Each post of the seeder's portal slides up and down beside the conveyor and is clamped there. This piece sits between post and conveyor. Heights are from the middle of the conveyor's side frame, which is 80 mm high.

On the inner side is a mounting plate, 68 mm high, with two countersunk M8 screws at +19 and -19 mm. The post, 40 mm wide, lies 20 mm further out. In its slot is a bar with two M8 threads, at +65 and -55 mm, for clamp bolts put in from the conveyor's side. An M8 rod hangs from your part's lower end, 10 mm out from the plate, and carries the post during setting. It needs 16 mm of thread and a 6.8 mm locknut. A plate under the post can rise to -98 mm.

Someone may push the top, 590 mm above the clamps' middle, with 150 N; two posts share it. The place is wet. 40 a year.

The gap is 20 mm and the post 40 mm wide, so a length of 40 × 20 mm flat steel does the job with only saw cuts and holes. S235 gives strong M8 threads for the fixing screws. Powder coating keeps the wet off, with the threads masked.

Each post takes 75 N × 590 mm = 44 N m. The clamp bolts are 120 mm apart and see about 370 N each from it. The fixing screws, only 38 mm apart, see about 1,200 N, which is little for M8 in steel.

The bar is 175 mm long. It reaches above and below the frame, so the clamp bolts pass through plain 9 mm holes with their heads in the open, where a spanner gets at them.

Its lower end lies at -90 mm. The locknut then ends at -96.8 mm, 1.2 mm above the highest place of the rising plate. The end thread, 18 mm deep, lies in the middle of the bar's thickness and takes the lift rod.

CAD program (CadQuery, mm):

```python
"""Post spacer. x points up from the clamps' middle, which is 5 mm above the frame's middle; z points outward from the mounting plate."""

import cadquery as cq

PITCH = {3: 0.5, 4: 0.7, 5: 0.8, 6: 1, 8: 1.25, 10: 1.5}
CORE = {3: 2.5, 4: 3.3, 5: 4.2, 6: 5, 8: 6.8, 10: 8.5}
CLEAR = {3: 3.4, 4: 4.5, 5: 5.5, 6: 6.6, 8: 9, 10: 11}
BELT_Z = 745
FRAME_X = 214
FRAME_H = 80
FRAME_Z = BELT_Z - FRAME_H / 2
BOLT_ROW = 19  # two rows of M8 bolts, above and below the frame's middle
ROWS = (BOLT_ROW, -BOLT_ROW)
PROFILE = 40
POST_X = 262
MOUNT_T = 8
SPACER_T, SPACER_Z, SPACER_FOOT, SPACER_TOP = POST_X - PROFILE / 2 - FRAME_X - MOUNT_T, 710, 615, 790
CLAMP_AT = 60
LIFT_ROD_TAP = 18
SIDES = (-1, 1)


def drilled(d, depth):
    """A blind hole that ends in the drill's point, along +x from the origin."""
    return (
        cq.Workplane("XY")
        .polyline([(0, 0), (depth + 0.3 * d, 0), (depth, d / 2), (0, d / 2)])
        .close()
        .revolve(360, (0, 0), (1, 0))
    )


def tapped(d, depth):
    """A blind thread, drilled three pitches deeper."""
    thread = cq.Workplane("YZ").circle(d / 2).extrude(depth)
    return thread.union(drilled(CORE[d], depth + 3 * PITCH[d]))


part = (
    cq.Workplane("XY")
    .box(SPACER_TOP - SPACER_FOOT, PROFILE, SPACER_T, centered=(True, True, False))
    .translate(((SPACER_FOOT + SPACER_TOP) / 2 - SPACER_Z, 0, 0))
    .copyWorkplane(cq.Workplane("XY", origin=(0, 0, SPACER_T)))
    .pushPoints([(s * CLAMP_AT, 0) for s in SIDES])
    .hole(CLEAR[8])
    .pushPoints([(FRAME_Z - SPACER_Z + row, 0) for row in ROWS])
    .hole(8)  # M8
    .cut(tapped(8, LIFT_ROD_TAP).translate((SPACER_FOOT - SPACER_Z, 0, SPACER_T / 2)))
)

result = part
```
